- Reinforces a 1.2 mm stainless cabinet roof from below, for fittings that the sheet alone can't hold. 60 a year.
- Datum: roof's centre, on its underside; x toward the doors, y fore and aft.
- The flat underside ends at the folded rims, y = ±346.
- Door stays: 15 mm posts hang at (146, ±225). An open door pushed with 100 N at its handle puts 525 N sideways into a post, 27 mm below this part.
- Screen foot on top of the roof: M6 screws from inside at (180, −107) and (210, −107).
- Cable gland at (165, −55): a nut, 24 mm across flats, sits on the roof itself and needs room for a socket.
- A cleat for the door post, 40 mm wide, fixes underneath at y = 0 from x = 155 outward.
- Room: x = 60 to 265.

Four fittings lie in one line along the door side, so one flat strip can back them all. I laser-cut it from 4 mm 304, which welds to the roof and to the posts, and needs no bending.

It is 90 mm wide, from x = 131 to 221. That takes in the stay posts at one edge and the outer screen screw's head at the other. At 691.6 mm long it nearly fills the roof between the rims' bends, so stay loads reach the roof's folded rims instead of denting the sheet.

The stay post decides the thickness. 525 N at 29 mm, measured to the strip's mid-thickness, makes 15.2 N·m. The post stands 15 mm from the strip's edge, so I count only the 30 mm of width centred on it. On 30 × 4² / 6 = 80 mm³ that is 190 MPa if one side carries it all and the roof helps nothing, and 95 MPa if both sides share it. 304 yields at 205 MPa or more, so 4 mm holds, but the worst case leaves little to spare.

The screen's two screws pass through 6.6 mm holes and clamp foot, roof and strip together. A 38 mm hole leaves 5 mm around the gland nut's corners for the socket. The corners are rounded to 3 mm.

The part in build123d (millimetres):

```python
"""Roof beam. z points up from its lower face, so the roof's underside lies at z = 4."""

from functools import cache
from build123d import *

BOTH = (1, -1)  # left then right, or rear then front
CLEAR = {3: 3.4, 4: 4.5, 5: 5.5, 6: 6.6, 8: 9.0}
HALF_L = 350
ROOF_Z = 1600
SKIN_T = 1.2
PAN_T = 1.5
PAN_Y = HALF_L - SKIN_T
ROOF_BEAM_T, ROOF_BEAM_XS = 4, (131, 221)
SCREEN_PIVOT = (195, -90, ROOF_Z + 36)
FOOT_SCREWS = [(s * 15, -18) for s in BOTH]
SCREEN_HOLE = (165, -55)
FRICTION_T = 1


def cut_circles(spots, d):
    with Locations(*spots):
        Circle(d / 2, mode=Mode.SUBTRACT)


FOOT_HOLES = [(SCREEN_PIVOT[0] + x, SCREEN_PIVOT[1] + FRICTION_T + y) for x, y in FOOT_SCREWS]


@cache
def make_roof_beam():
    with BuildPart() as part:
        with BuildSketch():
            with Locations((sum(ROOF_BEAM_XS) / 2, 0)):
                RectangleRounded(ROOF_BEAM_XS[1] - ROOF_BEAM_XS[0], 2 * (PAN_Y - 2 * PAN_T), 3)
            cut_circles(FOOT_HOLES, CLEAR[6])
            cut_circles([SCREEN_HOLE], 38)
        extrude(amount=ROOF_BEAM_T)
    return part.part


result = make_roof_beam()
```
